- Job: stop air leaking in under the hinged lid of a robot vacuum's dust bin, and hold the filter down.
- Coordinates are in plan from the robot's centre, x rearward. The bin's rim, the top of the filter frame and a fixed cover over the blower are all level.
- The lid's flat underside closes 1.4 mm above them and ends at x 102.
- The dirt space is L-shaped. The rim's outer edge is at x 25.4 and y ±93.6. The blower cover begins at x 68.1 for y below 11.2.
- The filter frame is a wedge that fills x 86.5 to 97.6 at its foot and x 85.9 to 98.2 at its top, and y 12 to 90.4. The top's rear edge has a 0.7 mm chamfer. The cover continues behind it from x 98.4.
- The space is up to 1,500 Pa below the room's pressure.
- The lid is opened every few days. 100,000 a year.

One closed loop has to cross three pieces whose tops may differ slightly in height, so it must be soft. Foam 2 mm thick in the 1.4 mm gap is squeezed by 30 %.

The loop follows the L of the dirt space and leaves the blower's side out. It is 4 mm wide. Along the filter it covers the seam between frame and blower cover, overlapping the frame's rear edge by 1.7 mm, of which 1.0 mm lies on the flat ahead of the chamfer. That both seals the seam and presses the filter into its slot.

Suction helps: over the 9,000 mm² inside the loop, 1,500 Pa pulls the lid down with 13.5 N. The gasket therefore has to seal firmly only at the start.

It is cut from sheet in one piece, because a joint in the loop would be a leak. Adhesive fixes it to the lid, so it lifts clear when the bin is emptied.

The part in FreeCAD (millimetres):

```python
"""Lid gasket. Runs round the dirt's side only: on the rim, the blower cover's edge and the filter frame."""

import FreeCAD as App
import Part
from FreeCAD import Vector
from math import radians, tan

DRAFT = 0.6
SLOPE = tan(radians(DRAFT))
TUB = [(26, -93), (114, -93), (134, -60), (134, 60), (114, 93), (26, 93)]
TUB_Z = 14.1
TUB_RIM = 71.6
DIVIDER_X = (67.6, 70.4)
FILTER_X = (86.5, 97.6)
FILTER_Y = (12, 90.4)


def block(points, r, start, end):
    """An extrusion without draft, its upright edges rounded by r."""
    corners = [Vector(px, py, start) for px, py in points]
    face = Part.Face(Part.makePolygon(corners + corners[:1]))
    solid = face.extrude(Vector(0, 0, end - start))
    upright = [e for e in solid.Edges if e.BoundBox.ZLength > (end - start) / 2]
    return solid.makeFillet(r, upright)


grow = SLOPE * (TUB_RIM - TUB_Z)
front, half = min(p[0] for p in TUB) - grow, max(p[1] for p in TUB) + grow
x0, x1, y = DIVIDER_X[0] - 0.6, FILTER_X[1] - 1.1, FILTER_Y[0] + 0.5

gasket = block([(front, -half), (x0 + 4, -half), (x0 + 4, y - 4), (x1 + 4, y - 4), (x1 + 4, half), (front, half)], 2, 0, 2)
gasket = gasket.cut(block([(front + 4, 4 - half), (x0, 4 - half), (x0, y), (x1, y), (x1, half - 4), (front + 4, half - 4)], 2, 0, 2))

result = gasket
Part.show(result)
```
